Closing the filter side of a UV detector, this part holds the photodiode in the beam and carries its amplifier. Positions are (depth behind the instrument's front face, height from the beam), in mm.

It goes against a flat block face that runs from depth 1.5 to 52 and 47 up and down. A filter wheel, 76 across and 8 thick, turns 0.2 off that face on a 6 mm pin at (34.25, 0), which stands 13 out of the block. A finger must reach the wheel's rim from the front.

The 5 mm beam comes through at (13.25, 0). The photodiode is 9.2 across and 4 high. It is soldered to a 46 x 58 board with holes 36 x 48 apart about (26.5, 0), which a flat-footed metal screen will cover. The signal is a few nanoamperes, so stray light counts. We build 200 a year.

Stray light and nanoampere signals call for a dark metal part: milled aluminium, anodised black. The black film insulates, so the six M3 threads for board and screen are plugged during anodising and stay bare: their screws must tie plate and screen to the amplifier's ground.

The plate is 16 mm thick. A recess 8.4 mm deep gives the wheel 0.2 mm on each face, and 7.6 mm of metal remain behind it. That is enough for a 9.3 x 4 mm seat for the photodiode, with the 5 mm beam hole in front of it, and for the threads of the amplifier board. The wheel's pin ends in a hole 5 mm deep, so it is held on both sides of the wheel.

The recess is 77.5 mm across and the plate only 50.5 mm from front to back, so it opens at both edges. The rim can then stand 3.75 mm out of the instrument's face for the finger.

Four M3 screws in the corners, 41 mm up and down, clear the recess. Their heads are sunk 3 mm, so that the screen lies flat on the plate.

The model, in CadQuery:

```python
"""Sensor plate. Covers the filter wheel and holds the photodiode in the beam."""

import cadquery as cq

PITCH = {2.5: 0.45, 3: 0.5, 4: 0.7, 5: 0.8, 6: 1, 8: 1.25, 10: 1.5}
CLEAR = {2.5: 2.9, 3: 3.4, 4: 4.5, 5: 5.5, 6: 6.6, 8: 8.5, 10: 10.5}
SHEET = 1.5
BOSS_T = 7
CELL_W = 12.5
BEAM_Y, BEAM_D = BOSS_T + CELL_W / 2, 5
WHEEL_D = 76
WHEEL_T = 8
WHEEL_PLAY = 0.2
FILTER_R = 21
AXLE_D = 6
WHEEL_Y = BEAM_Y + FILTER_R
OPTIC_BACK = 52
OPTIC_H = 94
SENSOR_T, SENSOR_HEADS, SENSOR_SUNK, SENSOR_SCREWS = 16, 6.5, 3, [(y, z) for z in (-41, 41) for y in (8, 46)]
SHIELD_SCREWS = [(27, z) for _, z in SENSOR_SCREWS[::2]]  # for the screen; far enough back for a driver to pass the 18 mm flange at the side of the instrument's front
DIODE_D = 9.2
DIODE_H = 4
AMP_BOARD = (46, 58)
AMP_HOLES = (36, 48)

room = WHEEL_T + 2 * WHEEL_PLAY

wheel = cq.Workplane("XY").center(WHEEL_Y, 0).circle((WHEEL_D + 1.5) / 2).extrude(room)
axle = cq.Workplane("XY", origin=(WHEEL_Y, 0, room)).circle((AXLE_D + 0.1) / 2).extrude(5)

result = (
    cq.Workplane("XY")
    .moveTo((SHEET + OPTIC_BACK) / 2, 0)
    .rect(OPTIC_BACK - SHEET, OPTIC_H)
    .extrude(SENSOR_T)
    .cut(wheel)
    .cut(axle)
    .faces(">Z")
    .workplane(origin=(0, 0, 0))
    .tag("top")
    .pushPoints([(BEAM_Y, 0)])
    .cboreHole(BEAM_D, DIODE_D + 0.1, DIODE_H)
    .workplaneFromTagged("top")
    .pushPoints(SENSOR_SCREWS)
    .cboreHole(CLEAR[3], SENSOR_HEADS, SENSOR_SUNK)
    # Blind metric threads, with the tap drill's run-out beyond them.
    .workplaneFromTagged("top")
    .pushPoints(SHIELD_SCREWS)
    .cboreHole(3 - PITCH[3], 3, 7.5, depth=7.5 + 3 * PITCH[3])
    .workplaneFromTagged("top")
    .center(SHEET + 2 + AMP_BOARD[0] / 2, 0)
    .rarray(*AMP_HOLES, 2, 2)
    .hole(3, SENSOR_T - room)
)
```
